This compound gear is the second reduction of a servo and turns on a fixed 1.5 mm steel pin at about 675 rpm. Heights count from the top of the 3.4 mm boss that holds the pin and carries the gear. Below -3.8 mm the boss widens into a fixed hood, all within 3.4 mm of the pin's axis, which the gear has to straddle. The driver, 9.2 mm away, has 9 teeth of module 0.4, 4.65 mm over the tips, between -5.6 and -3.3 mm; its own large wheel passes just under -5.6 mm. The driven wheel, also at 9.2 mm, has 28 teeth of module 0.5, 15 mm over the tips, from 2.8 to 6 mm. Between them, a 7 mm pinion turns on that same axis. A cover boss lies at 6.3 mm. Stall torque is 0.068 N m, greased, up to 60 °C. About 4:1 in and 3.5:1 out, for 100,000 servos yearly.

The hood sits where a normal gear would have its hub, so this one is a bell: a wheel round the hood, a dome over it, and a small pinion on top. The dome is 9.4 mm across with a 1 mm wall. It clears the hood by at least 0.3 mm and the 7 mm pinion beside it by 1 mm.

The wheel has 37 teeth and a 1.7 mm face, 0.3 mm clear of the wheel below. The pinion has eight teeth of module 0.5 and takes 0.068 N m / 2 mm = 34 N at stall. Acetal is strong enough by my estimate, with little margin when hot, and slides well on a steel pin.

Only the part above the boss can have a bore. It is 6 mm long and 1.55 mm wide. The piece is moulded with both toothings and the bore in one mould half. Three gates feed the wheel from below, in wells 0.3 mm deep, so that their stubs can't touch the wheel passing underneath.

The model, in CadQuery:

```python
"""Second gear. Its hollow dome covers the hood and rests on the hood's boss.

z = 0 is the wheel's underside, 5.3 mm below the top of the boss; the Z_ constants count from the servo's base.
"""

from math import acos, cos, pi, radians, sin, tan
import cadquery as cq


class Stage:
    def __init__(self, module, pinion, wheel, centres, shift, pinion_tip, wheel_tip, backlash):
        self.module, self.pinion, self.wheel, self.centres = module, pinion, wheel, centres
        self.shift, self.pinion_tip, self.wheel_tip, self.backlash = shift, pinion_tip, wheel_tip, backlash


DRAFT = 0.6
STAGE_2 = Stage(0.4, 9, 37, 9.2, 0.35, 4.65, 15.35, 0.06)
STAGE_3 = Stage(0.5, 8, 28, STAGE_2.centres, 0.3, 5.3, 15, 0.06)
FACE_1, FACE_2, FACE_3, FACE_4 = 1.2, 1.7, 3.2, 5.8
PRESSURE_ANGLE = 20
GEAR_GAP = 0.3
ROOT_ROUND, ROOT_PLAY = 0.35, 0.22          # least height of the round between two teeth, and room under a tip, in modules
GATE_GAP = 0.5                              # room for the gates' marks under the first gear
GATES, WELL_D, WELL_DEPTH = 3, 1.8, 0.3     # each moulded gear has a ring of pin gates, sunk in wells where another gear passes
GATE_2_R = 5
Z_UNDER, DECK_T = 20.5, 1.2                 # underside and thickness of the fixed deck below the gears
Z_DECK = Z_UNDER + DECK_T
Z_GEAR_1 = Z_DECK + GATE_GAP
Z_GEAR_2 = Z_GEAR_1 + FACE_1 + GEAR_GAP
Z_GEAR_3 = Z_GEAR_2 + FACE_2 + GEAR_GAP     # underside of the 7 mm pinion
Z_TRAIN = Z_GEAR_3 + FACE_4 + GEAR_GAP + FACE_3
GEAR_BORE = 1.55
LEAD_IN = 0.3
Z_HOOD_BOSS = 29
DOME_D, DOME_WALL, HUB_2_D = 9.4, 1, 5.6


def polar(r, angle):
    return r * cos(angle), r * sin(angle)


def involute(angle):
    return tan(angle) - angle


def gear(module, teeth, shift, tip, root, thinning=0.0, turn=0.0):
    """An involute spur gear between the radii of root and tip, with round roots and a tooth on +x, turned by a share of its pitch."""
    alpha, pitch = radians(PRESSURE_ANGLE), module * teeth / 2
    base = pitch * cos(alpha)
    start = max(base, root + ROOT_ROUND * module)

    def half(r):
        return (module * (pi / 2 + 2 * shift * tan(alpha)) - thinning) / (2 * pitch) + involute(alpha) - involute(acos(min(base / r, 1)))

    middle, gap = start + 0.4 * (tip - start), 2 * pi / teeth
    outline = cq.Workplane("XY").moveTo(*polar(start, gap * turn - half(start)))
    for k in range(teeth):
        a = gap * (k + turn)
        outline = (
            outline
            .threePointArc(polar(middle, a - half(middle)), polar(tip, a - half(tip)))
            .threePointArc(polar(tip, a), polar(tip, a + half(tip)))
            .threePointArc(polar(middle, a + half(middle)), polar(start, a + half(start)))
            .threePointArc(polar(root, a + gap / 2), polar(start, a + gap - half(start)))
        )
    return outline.close()


def pinion(stage):
    root = stage.centres - stage.wheel_tip / 2 - ROOT_PLAY * stage.module
    return gear(stage.module, stage.pinion, stage.shift, stage.pinion_tip / 2, root)


def wheel(stage):
    """In mesh with its pinion, which lies on the x axis. The backlash comes off the wheel's teeth."""
    alpha, teeth = radians(PRESSURE_ANGLE), stage.pinion + stage.wheel
    working = acos(stage.module * teeth / 2 * cos(alpha) / stage.centres)
    shift = (involute(working) - involute(alpha)) * teeth / (2 * tan(alpha)) - stage.shift
    root = stage.centres - stage.pinion_tip / 2 - ROOT_PLAY * stage.module
    return gear(stage.module, stage.wheel, shift, stage.wheel_tip / 2, root, stage.backlash, 0 if stage.wheel % 2 else 0.5)


def gate_places(radius):
    """The gates' centres, evenly spaced round the axis, the first on -x."""
    return [polar(radius, pi + 2 * pi * k / GATES) for k in range(GATES)]


def turned(points, x=0.0, y=0.0):
    """A solid of revolution from (radius, z) points, about the upright through x, y."""
    return cq.Workplane("XZ").polyline(points).close().revolve(360, (0, 0, 0), (0, 1, 0)).translate((x, y, 0))


def boss(d, start, end, angle=DRAFT, x=0.0, y=0.0):
    """A round boss or hole, d across at z = start, which narrows toward z = end."""
    return turned([(0, start), (d / 2, start), (d / 2 - taper(abs(end - start), angle), end), (0, end)], x, y)


def taper(length, angle=DRAFT):
    return length * tan(radians(angle))


def gear_bore(bottom, top):
    r = GEAR_BORE / 2
    return turned([(0, bottom), (r + 0.1, bottom), (r, bottom + LEAD_IN), (r, top), (0, top)])


ceiling, height, r = Z_HOOD_BOSS - Z_GEAR_2, Z_TRAIN - Z_GEAR_2, DOME_D / 2
roof, hub = ceiling + DOME_WALL, height - FACE_3 - 2 * GEAR_GAP
part = (
    wheel(STAGE_2).extrude(FACE_2)
    .union(turned([(0, FACE_2), (r, FACE_2), (r - 0.1, roof - 0.5), (r - 0.6, roof), (0, roof)]))
    .union(boss(HUB_2_D, roof, hub, 1))
    .union(pinion(STAGE_3).extrude(height - hub).translate((0, 0, hub)))
    .cut(turned([(0, 0), (r - DOME_WALL, 0), (r - DOME_WALL - 0.15, ceiling - 0.3), (r - DOME_WALL - 0.45, ceiling), (0, ceiling)]))
    .cut(gear_bore(ceiling, height))
)
for x, y in gate_places(GATE_2_R):
    part = part.cut(boss(WELL_D, 0, WELL_DEPTH, 30, x, y))

result = part
```
